A dark oval ornament for the outer side of a toy robot's right shin, framing a smaller badge.

Measured from the hip axis and the leg's upright parting plane (mm):
- Centre 100 below the axis and 3 forward of it; visible size about 30 × 46, long way upright.
- The shin bulges beneath it. Its crest stands 25.5 outside the plane at 78 below the axis, 28 at 95 and 31 at 112.
- The badge is about 13 × 26. Its back follows the shin's surface 3.5 further out.
- Two pegs on the badge, 2.4 thick, at 93 and 107 below the axis and 3 forward, go on through this ornament into the shin, where their ends are heat-staked from inside.
- No gap to pick at, no sharp edge, no paint.
- 120,000 a year.

Shin and badge fix both faces, so the ornament is a curved plate between them, about 3.3 mm thick. Its back follows the shin with 0.12 mm of clearance. This closes when the pegs are staked, so it is no cure for a high spot: one of 0.1 mm under the middle leaves the rim open by 0.1 to 0.2 mm, still too little for a fingernail.

Black ABS gives the colour without paint. The mould's parting line follows the curve of the shin, so the visible face has no line across it. The edge leans in by 6°, which releases the part and gives fingers little to pull on. The rim of the visible face stands about 3.4 mm proud of the shin, where a bare corner would miss the need for no sharp edge, so it is rounded to 0.5 mm all the way round.

Two holes, about 2.7 mm and slightly tapered, pass the badge's pegs. Those pegs clamp the ornament and keep it from turning, so it needs no fixings of its own. At this thickness the solid plate may show slight sink; the badge hides the middle.

The model, in build123d:

```python
"""Right calf oval."""

from bisect import bisect
from functools import cache
from itertools import accumulate
from math import atan2, copysign, cos, dist, hypot, pi, radians, sin, tan
from build123d import *

X = Vector(1, 0, 0)
Z = Vector(0, 0, 1)
SKIN_DRAFT = 1.5
PIN_DRAFT = 0.6
PEG_D = 2.4
TRIM_GAP = 0.12
SHIN = [(-136, -57, 39, -32, 32, 2.9), (-112, -52, 36, -30.5, 31, 2.9), (-95, -42, 31, -26, 28, 2.7), (-78, -31.5, 26, -22.5, 25.5, 2.5),
        (-65, -29, 24.5, -22.5, 27, 2.4), (-58, -28.5, 24, -22, 26.5, 2.4), (-54.5, -25.5, 22, -20, 24, 2.35), (-53, -22, 19.5, -17.5, 21.5, 2.3)]
CALF = (-3, -100, 15, 23)  # y, z and half sizes of the oval
CALF_PEGS = [(23.5, CALF[0], CALF[1] + z) for z in (-7, 7)]
CALF_RIM_R = 0.5  # leaves no sharp edge round the visible face


def rod(a, b, d, d2=None):
    """A round bar from a to b, d across at a and d2 at b."""
    a, b = Vector(a), Vector(b)
    plane, length = Plane(a, z_dir=b - a), (b - a).length
    return Solid.make_cone(d / 2, d2 / 2, length, plane) if d2 and d2 != d else Solid.make_cylinder(d / 2, length, plane)


def boss(tip, way, d, length, draft=PIN_DRAFT):
    """A boss or a core pin: d across at its tip, and growing by its draft along way."""
    return rod(tip, Vector(tip) + way * length, d, d + 2 * length * tan(radians(draft)))


def outline(points, inset=0.0, smooth=False):
    """A closed outline through (u, v) or (u, v, corner radius), drawn in by inset; smooth: one curve through them."""
    ps, n = [Vector(*p[:2]) for p in points], len(points)
    hand = copysign(1, sum(a.cross(b).Z for a, b in zip(ps, ps[1:] + ps[:1])))
    ways = [(ps[(k + 1) % n] - ps[k]).normalized() for k in range(n)]
    if smooth:
        return Wire([Edge.make_spline([p + Z.cross(ways[k - 1] + ways[k]).normalized() * hand * inset for k, p in enumerate(ps)], periodic=True)])
    corners = []
    for k, p in enumerate(ps):
        a, b = ways[k - 1], ways[k]
        p, bend = p + Z.cross(a + b) * (hand * inset / (1 + a.dot(b))), atan2(a.cross(b).Z, a.dot(b))
        if len(points[k]) < 3:
            corners.append((p,))
            continue
        r = max(points[k][2] - inset * copysign(1, bend * hand), 0.2)
        leg = r * tan(abs(bend) / 2)
        corners.append((p - a * leg, p + (b - a).normalized() * r * (1 / cos(bend / 2) - 1), p + b * leg))
    edges = []
    for c, following in zip(corners, corners[1:] + corners[:1]):
        edges += [Edge.make_three_point_arc(*c)] if len(c) > 1 else []
        edges += [Edge.make_line(c[-1], following[0])] if (c[-1] - following[0]).length > 1e-6 else []
    return Wire(edges)


def prism(plane, points, a, b, draft=0.0, inset=0.0, smooth=False):
    """The outline at a along the plane's normal, drawn on to b and narrowing by its draft."""
    first = plane.offset(a) * outline(points, inset, smooth)
    if not draft:
        return Solid.extrude(Face(first), plane.z_dir * (b - a))
    return Solid.make_loft([first, plane.offset(b) * outline(points, inset + abs(b - a) * tan(radians(draft)), smooth)], ruled=True)


def along_x(points, x0, x1, draft=0.0, inset=0.0, smooth=False):
    return prism(Plane.YZ, points, x0, x1, draft, inset, smooth)


def oval(u, v, half_u, half_v, n=2.0):
    return [(u + half_u * copysign(abs(cos(t)) ** (2 / n), cos(t)), v + half_v * copysign(abs(sin(t)) ** (2 / n), sin(t))) for t in (radians(11.25 + 22.5 * k) for k in range(16))]


def one(shape):
    """The solid that a boolean leaves."""
    return max(shape.solids(), key=lambda s: s.volume)


def common(shape, *others):
    """What the shapes share."""
    for other in others:
        solids = shape.intersect(other).solids()
        shape = solids[0] if len(solids) == 1 else Compound(list(solids))
    return shape


def arch(x, y0, y1, high, n, way):
    """Half a section at x: y0 to y1 wide on the parting, rising to high; n is 2 for an ellipse and more for a fuller one. It leans in by the draft."""
    y, half = (y0 + y1) / 2, (y1 - y0) / 2
    lean = min(tan(radians(SKIN_DRAFT)) * abs(high), half / 2)
    turns = [k * pi / 120 for k in range(121)]
    rise = [abs(sin(t)) ** (2 / n) if 0 < k < 120 else 0 for k, t in enumerate(turns)]
    fine = [(y + (half - lean * r) * copysign(abs(cos(t)) ** (2 / n), cos(t)), high * r) for t, r in zip(turns, rise)]
    run = [0, *accumulate(dist(a, b) for a, b in zip(fine, fine[1:]))]
    spots = [(bisect(run, s := run[-1] * k / 12) - 1, s) for k in range(1, 12)]
    inner = [[a + (b - a) * (s - run[i]) / (run[i + 1] - run[i]) for a, b in zip(fine[i], fine[i + 1])] for i, s in spots]
    step = run[-1] / 12
    return [Vector(x, *p) for p in (fine[0], *inner, fine[-1])], [Vector(0, -lean, w * high).normalized() * step for w in (1, -1)]


def row_curve(row, side, past):
    """One side of a row with a skirt past the parting (side 1 or -1), or both sides as one curve (side 0)."""
    x, y0, y1, z0, z1, n0, n1 = row
    if not side:
        above, below = arch(x, y0, y1, z1, n1, 1)[0], arch(x, y0, y1, z0, n0, -1)[0][::-1]
        return Wire([Edge.make_spline(below[5:-1] + above[:-1] + below[:5], periodic=True, parameters=list(range(25)))])
    points, (leave, arrive) = arch(x, y0, y1, z1 if side > 0 else z0, n1 if side > 0 else n0, side)
    points = [points[0] - leave * past, *points, points[-1] + arrive * past]
    curve = Edge.make_spline(points, [leave, arrive], parameters=[-past, *range(13), 12 + past], scale=False)
    return Wire([curve, Edge.make_line(points[-1], points[0])])


def even(rows, count):
    """Rows at even steps, on curves that pass through the given ones and never overshoot them."""
    steps = [hypot(b[0] - a[0], max(abs(v - u) for u, v in zip(a[1:5], b[1:5]))) for a, b in zip(rows, rows[1:])]
    rates = [[(v - u) / h for u, v in zip(a, b)] for a, b, h in zip(rows, rows[1:], steps)]
    slopes = [rates[0], *([2 * p * q / (p + q) if p * q > 0 else 0 for p, q in zip(a, b)] for a, b in zip(rates, rates[1:])), rates[-1]]
    out = []
    for i in range(count):
        s, k = i * sum(steps) / (count - 1), 0
        while k < len(steps) - 1 and s > steps[k]:
            s, k = s - steps[k], k + 1
        t, h = s / steps[k], steps[k]
        out.append([(1 + 2 * t) * (1 - t) ** 2 * a + t * (1 - t) ** 2 * h * p + t * t * (3 - 2 * t) * b + t * t * (t - 1) * h * q
                    for a, b, p, q in zip(rows[k], rows[k + 1], slopes[k], slopes[k + 1])])
    return out


def body(rows, at, wall=0.0, side=0, count=13):
    """A smooth solid along at's X through rows (x, y0, y1, z0, z1, n below, n above), its skin set in by wall. Half bodies reach a little past the parting, z = 0."""
    rows = even(rows, count)
    sections = []
    for k, row in enumerate(rows):
        a, b = rows[max(k - 1, 0)], rows[min(k + 1, count - 1)]
        sizes = [row[i] + wall * min(hypot(1, (b[i] - a[i]) / (b[0] - a[0])), 2.5) * (1 if i % 2 else -1) for i in range(1, 5)]
        sections.append(at * row_curve((row[0], *sizes, *row[5:]), side, 1.3 + wall / 8))
    return Solid.make_loft(sections)


def limb(rows, wall=0.0, side=0, count=13):
    """An upright body that parts at x = 0, through rows (z, front y, back y, inner x, outer x, n)."""
    return body([(z, -back, -front, inner, outer, *(n if isinstance(n, tuple) else (n, n))) for z, front, back, inner, outer, n in rows], Plane((0, 0, 0), Z, X), wall, side, count)


def stake_hole(seat, way):
    return boss(Vector(seat) - way * 0.2, way, PEG_D + 0.15, 16)


def cut(*tools):
    """Takes these shapes from the piece that is being built."""
    add(list(tools), mode=Mode.SUBTRACT)


def overlay(skin, window, proud, under=TRIM_GAP):
    """A trim that lies on a skin: what the window shows of it, standing proud."""
    return one(common(skin(-proud), window).cut(skin(-under)))


@cache
def shin_skin(wall, side):
    return limb(SHIN, wall, side, 21)


def calf_window(half_y, half_z, inset=0.0):
    return along_x(oval(*CALF[:2], half_y, half_z), 20, 42, 6, inset - 0.8, smooth=True)


def calf_skin(wall):
    return shin_skin(wall, 1)


@cache
def calf_oval():
    with BuildPart() as part:
        add(overlay(calf_skin, calf_window(*CALF[2:]), 3.4))
        fillet(part.faces().sort_by(Axis.X)[-1].edges(), CALF_RIM_R)  # the outermost face is the visible one
        cut(*(stake_hole(seat, X) for seat in CALF_PEGS))
    return part.part


result = mirror(calf_oval(), Plane.YZ)
```
